Cover the encoder on the back of a servo motor, and give its cable a sealed way in. Datum: the motor's rear face and axis, up being the cable's side.

Inside, a board of radius 18.2 lies at 14 to 15.6 mm, notched to 5.4 round the cover's screws; the wires' loop reaches 26 mm. Four M2.5 screws with 5.2 washers hold the cover, on a 43 circle at 45°. A 1 mm gasket beneath must be squeezed to 0.8.

On top, a cable cap sits with its seal, 18 wide and 15.1 long, on a flat 23.6 above the axis. Two M2 screws clamp it at 21.5 mm, 6.3 either side, into standard nuts 4 across and 1.6 thick that must not fall out. A plug 9 x 4.4 passes down beneath the cap, centred at 21.1 mm.

IP55, about 92 °C, 20,000 a year. The motor may extend 42 mm behind the face.

At 92 °C and this volume I mould it in PBT with 30 % glass. It is a cup with 1.7 mm walls and 1° of draft, ending 28.5 mm behind the face.

At its mouth the hollow has a radius of 19. With the draft taken off, the board keeps about half a millimetre all round. Scallops of 3 mm radius in the cup let the screws and their washers reach the 2.8 mm foot.

Collars 0.8 high stand under the foot at the screws. They stop on the metal, so the gasket gets its 20 % and no more.

The boss on top is flat at 23.6, and a slide in the mould forms it with its three ports: two screw holes and a way of 9.8 x 5 for the plug. The nuts enter slots from the rear end, where small ribs 3.9 apart grip them. Steel nuts hold a small screw better than threads in the resin.

The part in CadQuery (millimetres):

```python
"""Encoder cover.

z runs rearward along the motor's axis from the foot's underside, 0.8 behind the motor's rear face; y is up.
Sizes named _X are stations from the motor's front mounting face, with the rear face at BACK_X.
"""

import math
import cadquery as cq

BACK_X = 92.5
END_X = 121
SEAL_GAP = 0.8
COVER_STOP_D = 4.4
COVER_X = BACK_X + SEAL_GAP
COVER_L = END_X - COVER_X
FOOT, FOOT_NOTCH, FOOT_ROOT_R, FOOT_LOBE_R, FOOT_T = 24.2, 15.8, 5.5, 1.2, 2.8
CUP_R, CUP_WALL, CUP_ROOT_R, SCALLOP_R, COVER_DRAFT = 20.7, 1.7, 0.4, 3, 1
COVER_PCD = 43
COVER_HOLE = 2.9
BOSS_HALF, BOSS_NOSE, BOSS_LOW, BOSS_TOP, BOSS_STEP_X = 9.9, 5.2, 21.3, 23.6, 104.5
NUT_SLOT_W, NUT_SLOT_LOW, NUT_SLOT_TOP = 4.1, 19.7, 21.7
NUT_T = 1.6
NUT_GRIP, NUT_RIB_R = 3.9, 0.4  # crush ribs keep the nuts in their slots
WIRE_WAY_X, WIRE_WAY_L, WIRE_WAY_W = 113.6, 9.8, 5  # passes the board plug on its finished lead
CAP_HOLE = 2.4
ENCODER_CAP_X = 114
ENCODER_SCREW_Y = 6.3


def polar(radius, angle):
    return radius * math.cos(math.radians(angle)), radius * math.sin(math.radians(angle))


def four(diameter, angle):
    return [polar(diameter / 2, angle + 90 * k) for k in range(4)]


def both_sides(half):
    """A whole outline, anticlockwise, from its half on the +y side."""
    return [(x, -y) for x, y in half] + half[::-1]


def lean(height, angle):
    """How far a drafted side comes in over a height."""
    return height * math.tan(math.radians(angle))


def fluted(half, flute, root_r, lobe_r):
    """A square with a rounded notch in each corner."""
    return (
        cq.Sketch()
        .rect(2 * half, 2 * flute)
        .rect(2 * flute, 2 * half)
        .clean()
        .vertices("not(<X or >X or <Y or >Y)")
        .fillet(root_r)
        .reset()
        .vertices("<X or >X or <Y or >Y")
        .fillet(lobe_r)
        .reset()
    )


def scalloped(radius, scallop_r, height):
    """A drafted round with a scallop around each cover screw."""
    inset = lean(height, COVER_DRAFT)
    scallop = cq.Solid.makeCone(scallop_r, scallop_r + inset, height)
    scallops = cq.Workplane().polarArray(COVER_PCD / 2, 0, 360, 4).eachpoint(lambda loc: scallop.moved(loc), True)
    return (
        cq.Workplane(obj=cq.Solid.makeCone(radius, radius - inset, height))
        .cut(scallops)
        .rotate((0, 0, 0), (0, 0, 1), 45)
    )


def round_corners(body, radius):
    """Fillet the edges that run up the body."""
    return body.edges().filter(lambda e: e.BoundingBox().zlen > 1).fillet(radius)


def foot_top(body):
    return body.faces("|Z").filter(lambda f: abs(f.Center().z - FOOT_T) < 0.01).val()


COVER_SCREWS = four(COVER_PCD, 45)
ENCODER_SCREWS = [(0, side * ENCODER_SCREW_Y) for side in (-1, 1)]


def cover_room():
    room = scalloped(CUP_R - CUP_WALL, SCALLOP_R + CUP_WALL - 0.1, COVER_L - CUP_WALL)
    return round_corners(room, 1).faces(">Z").edges().fillet(0.7)


def cover_ports():
    """The ways of the cap's two screws and of the encoder's cores, down through the boss."""
    depth = BOSS_TOP - (CUP_R - 2 * CUP_WALL)
    inset = lean(depth, 1)
    mouth = cq.Sketch().rect(WIRE_WAY_L, WIRE_WAY_W).vertices().fillet(0.6).reset()
    end = cq.Sketch().rect(WIRE_WAY_L - 2 * inset, WIRE_WAY_W - 2 * inset).vertices().fillet(0.6 - inset).reset()
    way = (
        cq.Workplane("ZX", origin=(0, BOSS_TOP, WIRE_WAY_X - COVER_X))
        .placeSketch(mouth, end.moved(cq.Location((0, 0, -depth))))
        .loft(ruled=True)
    )
    return (
        cq.Workplane("ZX", origin=(0, BOSS_TOP, ENCODER_CAP_X - COVER_X))
        .pushPoints(ENCODER_SCREWS)
        .circle(CAP_HOLE / 2)
        .extrude(NUT_SLOT_LOW - 0.8 - BOSS_TOP)
        .union(way)
    )


screw_z, step_z = ENCODER_CAP_X - COVER_X, BOSS_STEP_X - COVER_X
boss = (
    cq.Workplane(origin=(0, (BOSS_TOP + 4) / 2, 0))
    .rect(2 * BOSS_HALF, BOSS_TOP + 4)
    .extrude(COVER_L, taper=COVER_DRAFT)
)
slots = [(y, (NUT_SLOT_LOW + NUT_SLOT_TOP) / 2) for _, y in ENCODER_SCREWS]
nut_slots = (
    cq.Workplane(origin=(0, 0, COVER_L))
    .pushPoints(slots)
    .rect(NUT_SLOT_W + 0.1, NUT_SLOT_TOP - NUT_SLOT_LOW + 0.1)
    .extrude(screw_z - COVER_L - 2.5, taper=0.5)
)
rib = (
    cq.Workplane("XZ")
    .polyline([(0, -3), (NUT_RIB_R, -3), (NUT_RIB_R, 1.2), (NUT_RIB_R / 2, 3.5), (0, 3.5)])
    .close()
    .revolve(360, (0, 0), (0, 1))
)

cover = round_corners(scalloped(CUP_R, SCALLOP_R, COVER_L).union(boss), 1.4)
cover = cover.faces(">Z").edges().fillet(0.3)
cover = cover.cut(cq.Workplane("ZX", origin=(0, BOSS_TOP, 0)).rect(3 * COVER_L, 3 * BOSS_HALF).extrude(5))
# the boss steps down in front of the cap's seat
cover = cover.cut(
    cq.Workplane("ZX", origin=(0, BOSS_LOW, 0))
    .polyline(both_sides([(-1, BOSS_HALF + 1), (step_z + 3.5, BOSS_HALF + 1), (step_z, BOSS_NOSE)]))
    .close()
    .extrude(5)
)

foot_inset = lean(FOOT_T, 2)
foot = (
    cq.Workplane()
    .placeSketch(
        fluted(FOOT, FOOT_NOTCH, FOOT_ROOT_R, FOOT_LOBE_R),
        fluted(
            FOOT - foot_inset, FOOT_NOTCH - foot_inset, FOOT_ROOT_R + foot_inset, FOOT_LOBE_R - foot_inset
        ).moved(cq.Location((0, 0, FOOT_T))),
    )
    .loft(ruled=True)
)
cover = cover.union(foot)
cover = cover.newObject(foot_top(cover).outerWire().Edges()).fillet(0.6)
cover = cover.newObject(foot_top(cover).innerWires()[0].Edges()).fillet(CUP_ROOT_R)

cover = cover.cut(cover_room()).cut(nut_slots)
# thin the boss behind the nuts' stops
cores = (
    cq.Workplane(origin=(0, 0, screw_z))
    .pushPoints(slots)
    .rect(2.6, 1.6)
    .extrude(step_z + 4.2 - screw_z, taper=0.5)
)
cover = cover.cut(cores)
for y, _ in slots:
    for side in (-1, 1):
        cover = cover.union(
            rib.translate((y + side * (NUT_GRIP / 2 + NUT_RIB_R), NUT_SLOT_TOP - NUT_T / 2, screw_z))
        )
cover = cover.cut(cover_ports())

stops = cq.Workplane().pushPoints(COVER_SCREWS).circle(COVER_STOP_D / 2).extrude(-SEAL_GAP)
holes = (
    cq.Workplane(origin=(0, 0, -SEAL_GAP - 1))
    .pushPoints(COVER_SCREWS)
    .circle(COVER_HOLE / 2)
    .extrude(COVER_L)
)
cover = cover.union(stops).cut(holes)

result = cover
```
